There is an 8 mm gap to fill between a rack upright's inner face and the foot of a flat strut beside it. An M16 bolt passes through all three and is tightened to about 6 kN. The strut's foot is round, 48 mm across, and the upright's flat face is 63 mm wide. The strut pushes sideways on the bolt with up to 3.3 kN, so the joint must not rock or close up. The part is visible, indoors, and must not cut fingers. We need 4,000 a year, and it should cost next to nothing.

A plain steel ring does this. Laser cut from 8 mm S235 plate, its thickness is the gap, so no face needs machining, and it can be nested among larger parts on the sheet.

The bore is 17 mm, free on the M16 bolt. The outside is 40 mm, which stays 4 mm inside the strut's round foot and wholly on the upright's flat. That gives 1,030 mm² of bearing, so the clamp presses with 6,000 / 1,030 = 5.8 MPa. The broad seat steadies the strut. Tumbling takes off the sharp edges, and powder coat follows.

CAD program (FreeCAD, mm):

```python
"""Brace spacer."""

import FreeCAD as App
import Part
from FreeCAD import Vector

PLATE = 8
BOLT_HOLE = 17  # free on the M16 bolt
RING_D = 40  # the spacer between brace and upright
bore = BOLT_HOLE
outside = RING_D
thick = PLATE

ring = Part.makeCylinder(outside / 2, thick)
result = ring.cut(Part.makeCylinder(bore / 2, thick + 2, Vector(0, 0, -1)))

Part.show(result)
```
